A cable of 11 to 12 mm leaves a surgical handpiece through this gland body, which must pass a pull of 100 N on the jacket into the housing. Distances run rearward from the housing's end face. In front of that face the housing offers 4 mm of M18×1 thread, then a plain 18.2 mm bore 1.5 mm long for a 1 mm O-ring. Behind it, a slit collet 7 mm long starts at 13 mm; its cone widens from 14.5 to 17 mm over the first 5 mm. A rubber bead 17.4 mm wide follows it and must seal. A nut with an M20×1 thread, starting at 14 mm, presses both forward. Washing and steam at 134 °C; 400 a year.

All surfaces are round and share one axis, so I turn the collar from aluminium 6061, bored and threaded from both ends. Left bare, it would corrode in alkaline washing, so it is anodised all over, about 10 µm thick, and sealed before it is fitted. The coat adds about 20 µm to the pitch diameter of both outside threads; I have them cut to 6g, whose allowance of 26 µm takes that up. Strong alkali dissolves this coat too, so the washing instructions must call for a neutral or mildly alkaline detergent that its maker clears for anodised aluminium.

The front end has the M18×1 thread and a 16.6 mm groove, which squeezes the O-ring to 0.8 mm in the housing's bore. A shoulder 21 mm wide stops on the housing's face. The through bore is 14.5 mm, clear of the thickest jacket.

At 13 mm the bore opens into the collet's cone, 14° a side, so the nut's push closes the collet on the jacket. From there a 17 mm bore runs to the end at 24.5 mm and squeezes the rubber bead by 0.2 mm all round. The M20×1 thread outside starts behind a 2 mm relief.

A recess 19 mm wide and 9 mm long takes out about 3 g. It leaves a 1 mm wall. Under the O-ring 51 mm² remains, where 100 N gives about 2 MPa.

The model, in CadQuery:

```python
"""Cable collar. z runs rearward along its axis, and the housing's end face lies at z = 140."""

import cadquery as cq

GROOVE_W = 1.5
GROOVE_H = 0.8
CAP_FLOOR = 134.5
CAP_NECK = 140
COLLAR_D = 21
KNURL_X = 154
COLLAR_THREAD, COLLAR_BORE, COLLAR_RECESS, NUT_THREAD, GLAND_END = 18, 14.5, (19, 142, 151), 20, 164.5
COLLET = (153, 158, 160)
GLAND_BORE = 17
COLLAR_SEAL_D = COLLAR_THREAD + 0.2 - 2 * GROOVE_H


def half_section(points):
    """A turned section from (diameter, height) pairs."""
    return cq.Workplane("XZ").polyline([(d / 2, z) for d, z in points]).close()


(recess, recess_start, recess_end), (cone_start, cone_end, _) = COLLAR_RECESS, COLLET
start, seal_x, neck_x = CAP_FLOOR, CAP_NECK - GROOVE_W, KNURL_X - 0.5
# Anodised all over, about 10 µm thick, and sealed; both threads are cut to 6g, which leaves room for the coat
collar = half_section(
    [(COLLAR_BORE + 1, start), (COLLAR_THREAD - 1.4, start), (COLLAR_THREAD, start + 0.7), (COLLAR_THREAD, seal_x), (COLLAR_SEAL_D, seal_x), (COLLAR_SEAL_D, CAP_NECK),
     (COLLAR_D, CAP_NECK), (COLLAR_D, neck_x), (NUT_THREAD - 1.4, neck_x), (NUT_THREAD - 1.4, neck_x + 2), (NUT_THREAD, neck_x + 2), (NUT_THREAD, GLAND_END - 0.7), (NUT_THREAD - 1.4, GLAND_END),
     (GLAND_BORE + 0.6, GLAND_END), (GLAND_BORE, GLAND_END - 0.6), (GLAND_BORE, cone_end), (COLLAR_BORE, cone_start), (COLLAR_BORE, recess_end), (recess, recess_end), (recess, recess_start),
     (COLLAR_BORE, recess_start), (COLLAR_BORE, start + 0.5)]
).revolve(360, (0, 0, 0), (0, 1, 0))

result = collar
```
